Two spur gears in a robot's wrist stand 132 mm apart and must turn the same way at the same speed. Design the gear that runs between them.

- Both neighbours: module 1.5, 44 teeth, 20° pressure angle, 10 mm wide, case hardened.
- It turns freely on a fixed pin with a 12 mm seat, midway between them.
- A second train, with the same gear on the same pin, lies 3 mm away on one side. The two gears turn at different speeds and must not touch.
- Peak torque 21 N m, reversing; up to 2,500 rpm, in soft grease.
- Play in each mesh about 0.06 mm.
- Two in each robot, so 2,000 a year.

At 66 mm from each neighbour the middle gear must also have 44 teeth of module 1.5, and it takes their 10 mm width.

At peak each mesh pushes with 21 / 0.033 = 640 N, and both pushes add on the pin: about 1.3 kN. A 6201 bearing, 12 x 32 x 10, carries that and is exactly as wide as the teeth, so one bearing sits square under the load. The rim between its bore and the tooth roots is 15 mm.

An idler's teeth bend both ways in every turn, so I use 16MnCr5, hobbed and case hardened. The bore is ground afterwards to 31.99, a light press on the outer ring.

A lip 1 mm thick with a 29 mm hole stops the ring on one side. It stands 1 mm proud of the teeth. With the lips of both gears facing each other, 1 mm of the 3 mm gap stays open.

CAD program (CadQuery, mm):

```python
"""Idler gear."""

import math
import cadquery as cq

LEAD_IN = 0.5
SEAT = 0.01  # interference of a bearing ring that is pressed (k5, M6), and play of one that slides (g6, H7)
BACKLASH = 0.04  # in modules
MODULE, TEETH, WIDTH = 1.5, 44, 10
DEDENDUM = 1.25  # in modules

pitch_r = MODULE * TEETH / 2
tip_r = pitch_r + MODULE
root_r = pitch_r - DEDENDUM * MODULE
seat_r = (32 - SEAT) / 2


def flank_point(r):
    """Point at radius r on the upper involute flank of the gap that lies on +x."""
    pressure = math.radians(20)
    roll = math.acos(pitch_r * math.cos(pressure) / r)
    angle = (math.pi + BACKLASH) * MODULE / (4 * pitch_r) + math.tan(roll) - roll - math.tan(pressure) + pressure
    return r * math.cos(angle), r * math.sin(angle)


def tooth_gap():
    root, middle, top = [flank_point(r) for r in (root_r, pitch_r, pitch_r + 1.2 * MODULE)]
    return (
        cq.Workplane("XY")
        .moveTo(root[0], -root[1])
        .lineTo(*root)
        .threePointArc(middle, top)
        .lineTo(top[0], -top[1])
        .threePointArc((middle[0], -middle[1]), (root[0], -root[1]))
        .close()
        .extrude(WIDTH)
        .val()
    )


# (r, z) half section, with a lead-in on each square outside corner, but not on steps as short as the lip
half_section = [
    (seat_r + LEAD_IN, 0),
    (tip_r - LEAD_IN, 0),
    (tip_r, LEAD_IN),
    (tip_r, WIDTH - LEAD_IN),
    (tip_r - LEAD_IN, WIDTH),
    (20, WIDTH),
    (20, 11),
    (14.5, 11),
    (14.5, 10),
    (seat_r, 10),
    (seat_r, LEAD_IN),
]
gear = cq.Workplane("XZ").polyline(half_section).close().revolve(360, (0, 0, 0), (0, 1, 0))

# Spur teeth, one of them on +x
gap = tooth_gap()
gaps = cq.Workplane("XY").polarArray(0, 180 / TEETH, 360, TEETH).eachpoint(lambda loc: gap.moved(loc))

result = gear.cut(gaps)
```
